Light draughts across a café table disturb a small spirit flame, and this part shelters the wick while still letting it breathe. It sits loose on the flat shoulder of a glass fuel jar, round a 31 mm neck; the shoulder is flat out to 59.6 mm diameter, the wick's tip is 36.5 mm above it, and a glass flask hangs 69.5 mm above it. The burner slides under that flask with the part in place, fingers reach inside for a 29 mm cap on the neck, and bare hands lift the part off for refilling, so it should keep within 60 mm of the axis and have no sharp edge at the top; 50,000 a year.

The part sits next to a flame and is handled, so I draw it from 0.5 mm stainless 304 and polish it.

It is an open cup. The floor has a 32 mm hole, 0.5 mm a side clear of the neck, and rests on the shoulder's flat. The wall leans out about 14 degrees, which helps the drawing and leaves finger room round the cap. At 36 mm high its rim is level with the wick's tip. That shelters the wick and its air but leaves the flame above exposed, so the draught has to be tried. It passes 33 mm below the flask.

Twelve slots, 4 mm wide and about 18 mm long, feed air from the side, some 12 × 70 = 840 mm² in all. They are pierced after drawing so that they don't stretch.

The top turns out into a flange, 90 mm across, and its cut edge is turned down, away from the hand. Slots and rim still need a check for burrs.

The model, in OpenSCAD:

```openscad
// Windscreen.

$fn = 96;

SHEET = 0.5;
SCREEN = [[0, 0, 0], [29.5, 0, 3], [38.5, 35, 2.5], [44.4, 35.5, 1], [44.5, 34, 0]]; // [r, z, bend radius]; the rim's edge is turned down, away from the hand
SCREEN_HOLE = 32;
SLOT_W = 4;
SLOT_ANGLE = 15;
SLOT_ENDS = [[32, 10], [35.5, 24]];
SLOTS = [for (k = [-1:1]) [for (end = SLOT_ENDS) [end[0] * sin(k * SLOT_ANGLE), end[1]]]];
BEND_STEPS = 8;
eps = 0.01;

function heading(a, b) = atan2(b[1] - a[1], b[0] - a[0]);
function normal(angle) = [-sin(angle), cos(angle)];
function reverse(list) = [for (i = [len(list) - 1:-1:0]) list[i]];

// The rounded line that lies gap to the left of these corners [u, v, radius].
function parallel(corners, gap) = [
    for (i = [0:len(corners) - 1])
        let (
            last = len(corners) - 1,
            corner = corners[i],
            a = heading(corners[max(i - 1, 0)], corners[max(i, 1)]),
            b = heading(corners[min(i, last - 1)], corners[min(i + 1, last)]),
            bend = corner[2] * sign(b - a), // positive to the left
            centre = [corner[0], corner[1]]
                + (normal(a) + normal(b)) * (bend / (1 + normal(a) * normal(b)))
        )
        for (k = [0:(corner[2] > 0 ? BEND_STEPS : 0)])
            centre + (gap - bend) * normal(a + (b - a) * k / BEND_STEPS)
];

module screen() {
    difference() {
        rotate_extrude($fn = 144)
            polygon(concat(parallel(SCREEN, 0), reverse(parallel(SCREEN, SHEET))));
        translate([0, 0, -eps])
            cylinder(d = SCREEN_HOLE, h = SHEET + 2 * eps);
    }
}

module slot(ends) {
    rotate([90, 0, 0])
        linear_extrude(height = 2 * SCREEN[len(SCREEN) - 1][0], center = true)
            hull()
                for (end = ends)
                    translate(end)
                        circle(d = SLOT_W);
}

difference() {
    screen();
    for (angle = [0, 90]) // four groups of three air slots
        rotate([0, 0, angle])
            for (ends = SLOTS)
                slot(ends);
}
```
